The back of a robot's elbow housing has an opening through which a belt drive and its cables are serviced, and this piece closes it against coolant spray (IP65). Measured from the opening's centre, the opening is 107 × 169 mm with 25 mm corners, in a flat milled face with M4 threads at (±58.5, ±25) and (0, ±90), and a gasket 0.85 mm thick when squeezed lies between. Inside, a loop of moving cables stands up to 39 mm out of the housing's face near the middle, and a fixed sheet guard with its screws up to 23 mm, a little higher. Seen from behind, the guard's right edge reaches (49.4, 26), where it is 11 mm out of the face. Fitters take it off with ordinary hex keys, and it may be knocked in use. The maker needs 600 a year.

The cover must be a deep, stiff cup, because the cables stand well out of the opening. At 600 a year a sand casting in A356 gives that shape from a cheap pattern, and only the rim and two small reliefs inside it are milled.

It is 129 × 191 mm with 36 mm corners, so it overlaps the opening by 11 mm all round. It is 45 mm deep outside and 41 inside, which clears the cable loop by about 3 mm once the gasket is counted. Walls are 4 mm. The sides lean 3 degrees so that the pattern draws, and the outer edge is rounded to 10 mm against knocks.

A screw through the full depth would be over 45 mm long. Instead, six grooves 9.5 mm wide run down the sides to seats 7 mm above the rim, so short M4 screws do, and a key reaches them from behind. The inner wall follows each groove.

At the upper right groove, seen from behind, that wall as cast would come too near the guard. 11 mm out of the face it bulges 9.0 mm from the screw's axis, and the guard's edge is 9.2 mm from it. The 0.2 mm between them is less than a sand casting holds, so some covers would foul the guard and not seat. A relief is therefore milled into the wall there, 15 mm deep from the rim, in one set-up with the rim and the screw holes. Its face is 7.9 mm from the screw's axis, which leaves at least 1.2 mm to the guard, while the cover can shift only 0.25 mm on its screws. The wall is still about 3 mm thick there, and the gasket keeps its full land, as the relief lies within the opening. The lower left groove has the same relief, so that the cover also fits the other way up.

CAD program (FreeCAD, mm):

```python
"""Rear cover."""

import math
import FreeCAD as App
import Part
from FreeCAD import Vector


def polar(radius, angle, centre=(0, 0)):
    return centre[0] + radius * math.cos(math.radians(angle)), centre[1] + radius * math.sin(math.radians(angle))


def corners(w, h, centre=(0, 0)):
    return [(centre[0] + i * w / 2, centre[1] + j * h / 2) for i, j in ((1, -1), (1, 1), (-1, 1), (-1, -1))]


def oblong(w, h, r, centre=(0, 0)):
    return [(*c, r) for c in corners(w - 2 * r, h - 2 * r, centre)]


def slot(a, b, width):
    return [(*a, width / 2), (*b, width / 2)]


def inset(outline, by):
    return [(u, v, r - by) for u, v, r in outline]


STOCK = 3
CLEARANCE = {3: 3.4, 4: 4.5, 5: 5.5, 6: 6.6, 8: 9, 10: 11, 12: 13.5}
CAP_SEAT = 7
REAR_COVER = oblong(129, 191, 36)
REAR_DEEP = 45
REAR_BOLTS = [*corners(117, 50), (0, 90), (0, -90)]
COVER_WALL = 4


def wrap(outline, level):
    """The wire round an outline's circles, which are all of one size."""
    pairs = list(zip(outline, outline[1:] + outline[:1]))
    normals = [math.degrees(math.atan2(b[1] - a[1], b[0] - a[0])) - 90 for a, b in pairs]
    edges = []
    for (a, b), before, after in zip(pairs, normals[-1:] + normals, normals):
        turn = (after - before) % 360
        arc = [Vector(*polar(a[2], before + turn * k / 2, a), level) for k in range(3)]
        edges.append(Part.Arc(*arc).toShape())
        edges.append(Part.LineSegment(arc[2], Vector(*polar(b[2], after, b), level)).toShape())
    return Part.Wire(edges)


def prism(start, end, outline, draft=0):
    """An outline carried from one level to another, narrowing by its draft."""
    first = wrap(outline, start)
    if draft:
        last = wrap(inset(outline, (end - start) * math.tan(math.radians(draft))), end)
        return Part.makeLoft([first, last], True, True)
    return Part.Face(first).extrude(Vector(0, 0, end - start))


def edges_at(shape, level):
    return [e for e in shape.Edges if all(abs(v.Z - level) < 0.01 for v in e.Vertexes)]


def screw_groove(spot, width, way_out):
    return slot(spot, polar(20, way_out, spot), width)


REAR_GROOVES = [((u, v), 90 - math.copysign(90, u) if u else math.copysign(90, v)) for u, v in REAR_BOLTS]


def rear_cover_outside():
    cover = prism(-STOCK, REAR_DEEP, REAR_COVER, 3)
    cover = cover.makeFillet(10, edges_at(cover, REAR_DEEP))
    for spot, angle in REAR_GROOVES:
        cover = cover.cut(prism(CAP_SEAT, REAR_DEEP + 1, screw_groove(spot, 9.5, angle), -2))
    return cover


def rear_cover_inside():
    room = prism(-STOCK - 1, REAR_DEEP - COVER_WALL, inset(REAR_COVER, COVER_WALL), 3)
    room = room.makeFillet(6, edges_at(room, REAR_DEEP - COVER_WALL))
    for spot, angle in REAR_GROOVES:
        room = room.cut(prism(-STOCK - 2, REAR_DEEP, screw_groove(spot, 17, angle), -2))
    return room


cover = rear_cover_outside().cut(rear_cover_inside())

# rim
cover = cover.cut(prism(-7, 0, inset(REAR_COVER, -8)))

# The reliefs run along the belt guard's edge. There are two, as the cover fits either way up
for side in (1, -1):
    cover = cover.cut(prism(0, 15, slot((side * 43.3, side * 17), (side * 46.1, side * 37), 12)))

# screws
for spot in REAR_BOLTS:
    cover = cover.cut(Part.makeCylinder(CLEARANCE[4] / 2, CAP_SEAT + 1, Vector(*spot, 0)))

result = cover.removeSplitter()
Part.show(result)
```
